- Carries both eyepieces of a pair of opera glasses in and out together, driven by one central rod.
- Datum: midway between the optical axes on the front face; y up.
- At x = ±31 mm: a Ø17.92 tube end bears on the front. An eyecup with a Ø16.48 pilot, 0.8 mm long, and a Ø18.5 foot screws into the tube from behind.
- At x = 0, y = 7.5 mm: the rod's end is 3.15 mm square with 0.8 mm corner radii, and stands 1.3 mm beyond a shoulder. An M2 screw with a Ø5 washer pulls it tight from behind. The rod must not turn.
- Inward stop: a Ø11 flange about the rod's axis meets the front face.
- Load: 50 N pressed evenly on the two eyecups, against that stop.
- Indoors, touched by hands.
- One per product, so 300 a year.

With 25 N on each eyecup, this piece is a beam held in the middle. I cut it by laser from 1.5 mm half-hard C260 brass sheet and finish the holes in one clamping, so that both eyepieces stay in line with the rod.

The worst section lies about 9 mm from the rod, where the arm is 8 mm wide: 25 N x 23 mm / 3.0 mm³ = 192 MPa, a little over half of the 360 MPa or so at which half-hard C260 yields. Annealed sheet won't do: it yields below 192 MPa, and the arms would stay bent. The arms narrow to 7.2 mm further out, where the moment is smaller, and 22 mm arcs blend them into rings and boss.

Each Ø19.5 ring leaves 1.5 mm of metal round a Ø16.5 hole, which has 0.02 mm of play on the eyecup's pilot. The Ø13.5 boss has a 3.2 mm square hole with 0.8 mm corners, which a small cutter can reach. The rod's square is 0.2 mm shorter than the plate is thick, so the screw clamps the plate.

The model, in OpenSCAD:

```openscad
// Moving bridge.

$fn = 96;

EYES = 62;
PLATE = 1.5;
COLUMN_Y = 7.5;
MOVING_RING_D = 19.5;
MOVING_BOSS_D = 13.5;
MOVING_BLENDS = [22, 22]; // upper, lower
MOVING_HOLE = 16.5;
SQUARE = 3.2;
SQUARE_R = 0.8;
ARC_STEP = 2; // degrees

// In a triangle, between the sides a and b.
function corner_angle(a, b, opposite) =
    acos((a^2 + b^2 - opposite^2) / (2 * a * b));

function direction(v) = atan2(v.y, v.x);

// Points from one angle to the other, without the last one.
function arc(centre, r, from, to) =
    let (n = ceil(abs(to - from) / ARC_STEP))
    [for (i = [0 : n - 1])
        let (a = from + (to - from) * i / n)
        centre + r * [cos(a), sin(a)]];

module bridge_outline(ring_d, boss_d, boss_y, blends) {
    ring = [EYES / 2, 0];
    boss = [0, boss_y];
    span = ring - boss;

    // the blend touches the boss and the ring
    boss_angles = [for (i = [0, 1])
        let (
            near = boss_d / 2 + blends[i],
            far = ring_d / 2 + blends[i],
            side = 1 - 2 * i
        )
        direction(span) + side * corner_angle(near, norm(span), far)];
    centres = [for (i = [0, 1])
        boss + (boss_d / 2 + blends[i])
            * [cos(boss_angles[i]), sin(boss_angles[i])]];
    ring_angles = [for (centre = centres) direction(centre - ring)];

    right = concat(
        arc(boss, boss_d / 2, 90, boss_angles[0]),
        arc(centres[0], blends[0], boss_angles[0] + 180, ring_angles[0] + 180),
        arc(ring, ring_d / 2, ring_angles[0], ring_angles[1]),
        arc(centres[1], blends[1], ring_angles[1] + 180, boss_angles[1] + 180),
        arc(boss, boss_d / 2, boss_angles[1], -90),
        [[0, boss_y - boss_d / 2]]
    );

    polygon(right);
    mirror([1, 0]) polygon(right);
}

module rounded_square() {
    translate([0, COLUMN_Y])
        offset(r = SQUARE_R)
            square(SQUARE - 2 * SQUARE_R, center = true);
}

module bridge() {
    linear_extrude(PLATE)
        difference() {
            bridge_outline(MOVING_RING_D, MOVING_BOSS_D, COLUMN_Y, MOVING_BLENDS);
            for (x = [-EYES / 2, EYES / 2])
                translate([x, 0]) circle(d = MOVING_HOLE);
            rounded_square();
        }
}

bridge();
```
